- Closes the rear of a robot joint against dust and splashes, and carries away the heat of the drive board behind it.
- Datum: the housing's rear rim, on the joint's axis. X points to the side port.
- Housing: bore 113.4 mm, with a flat seat 3.2 mm below the rim. Four M3 screws on a 103 mm circle at 45°, 135°, 225° and 315° enter the seat, each with a small O-ring round it.
- A clamp ring, 94 mm inside and 4 mm thick, lies on the rim and takes the screw heads.
- Drive board: top 11.3 mm below the rim. A soft pad, 2 mm thick and 20 × 8 mm, lies on it at X −19, Y 18, and should be squeezed to 1.5.
- A fin in the housing, 5.4 mm wide at its foot and 3.4 mm at its top, rises to the seat at 165°. The other three quadrants are open there.
- The lid must fit one way only and lift out without damage.
- At most 6 mm above the rim. 6,000 a year.

Heat asks for metal, and 6,000 a year with a rib and lugs asks for die casting, in A380. The rim is then turned, and only the crown is painted: a coat of some 0.06 mm would jam the pilot, which has 0.025 mm of play all round, and hold back the heat at the rib's end.

The crown is 2 mm thick and rises 4 mm, level with the clamp ring. A 4 × 20 mm rib reaches down to 1.5 mm above the board, which squeezes the pad by a quarter.

The turned edge is a short pilot, 113.35 mm across, with a step of 111 mm above it. A 1.5 mm O-ring there has 1.2 mm of radial room, a nominal squeeze of 20%. The clamp ring shuts the groove from above, so no undercut has to be cast.

Three lugs, 3 mm high, stand in the quadrants without a fin. Turned wrongly, one of them lands on the fin and the lid won't seat. A 1.1 mm groove round the crown takes a blade to lift the lid out of its O-ring.

CAD program (CadQuery, mm):

```python
"""Large lid. The housing's rear rim lies at Z = 132. Pilot and gland are turned. With the cap ring off, a blade in the groove lifts the lid out of its O-ring."""

import cadquery as cq

PILOT_PLAY = 0.025
PAD = 1.5
LID_BRIM, CAP_CORD = 3.2, 1.5  # the cap's O-ring is squeezed by 11 to 28% over all tolerances
LID_WALL = 2
LUG = 3
LUG_HEIGHT = 3
PRY, PRY_DEPTH, PRY_ABOVE = 1.1, 0.8, 0.8  # groove round a lid's crown, behind the cap ring: width, depth, height over the brim

rear, ring_r, ring_height = 132, 47, 4
lid_r, fin_angle = 56.7, 165
cap_bolts_r, clearance = 51.5, 3.4
x, y, length, width = -19, 18, 20, 4
drive_top = 120.7

lid_z, top = rear - LID_BRIM, rear + ring_height
cap_groove_r, ledge_z, crown_r = lid_r - 0.8 * CAP_CORD, rear - 1.4 * CAP_CORD, ring_r - 0.3
ceiling = top - LID_WALL
pilot_r = lid_r - PILOT_PLAY

# The H8/f7 pilot that centres the lid in the housing, and the gland of its O-ring.
lid = (
    cq.Workplane("XZ")
    .polyline([
        (0, ceiling),
        (crown_r - LID_WALL - 0.3, ceiling),
        (crown_r - LID_WALL + 0.3, lid_z),
        (pilot_r, lid_z),
        (pilot_r, ledge_z),
        (cap_groove_r, ledge_z),
        (cap_groove_r, rear),
        (crown_r + 0.2, rear),
        (crown_r, top),
        (0, top),
    ])
    .close()
    .revolve(360, (0, 0, 0), (0, 1, 0))
)
lid = lid.edges(">Z").chamfer(0.3)
lid = lid.faces("<Z").edges(cq.selectors.RadiusNthSelector(-1)).chamfer(0.3)
lid = lid.edges(cq.selectors.RadiusNthSelector(0)).fillet(1.5)

# The lid takes the power stage's heat through its rib; its lugs let it go on one way only.
rib = (
    cq.Workplane("XY", origin=(0, 0, drive_top + PAD))
    .center(x, y)
    .slot2D(length, width)
    .extrude(ceiling + 0.5 - drive_top - PAD, taper=-3)
)
lugs = (
    cq.Workplane("XY", origin=(0, 0, lid_z))
    .polarArray(cap_bolts_r, fin_angle + 90, 90, 3, fill=False)
    .circle(LUG / 2)
    .extrude(-LUG_HEIGHT, taper=3)
)
holes = (
    cq.Workplane("XY", origin=(0, 0, lid_z))
    .polarArray(cap_bolts_r, 45, 360, 4)
    .circle(clearance / 2)
    .extrude(LID_BRIM, taper=-3)
)
groove = (
    cq.Workplane("XY", origin=(0, 0, rear + PRY_ABOVE))
    .circle(ring_r + 1)
    .circle(crown_r - PRY_DEPTH)
    .extrude(PRY)
)

result = lid.union(rib).union(lugs).cut(holes).cut(groove)
```
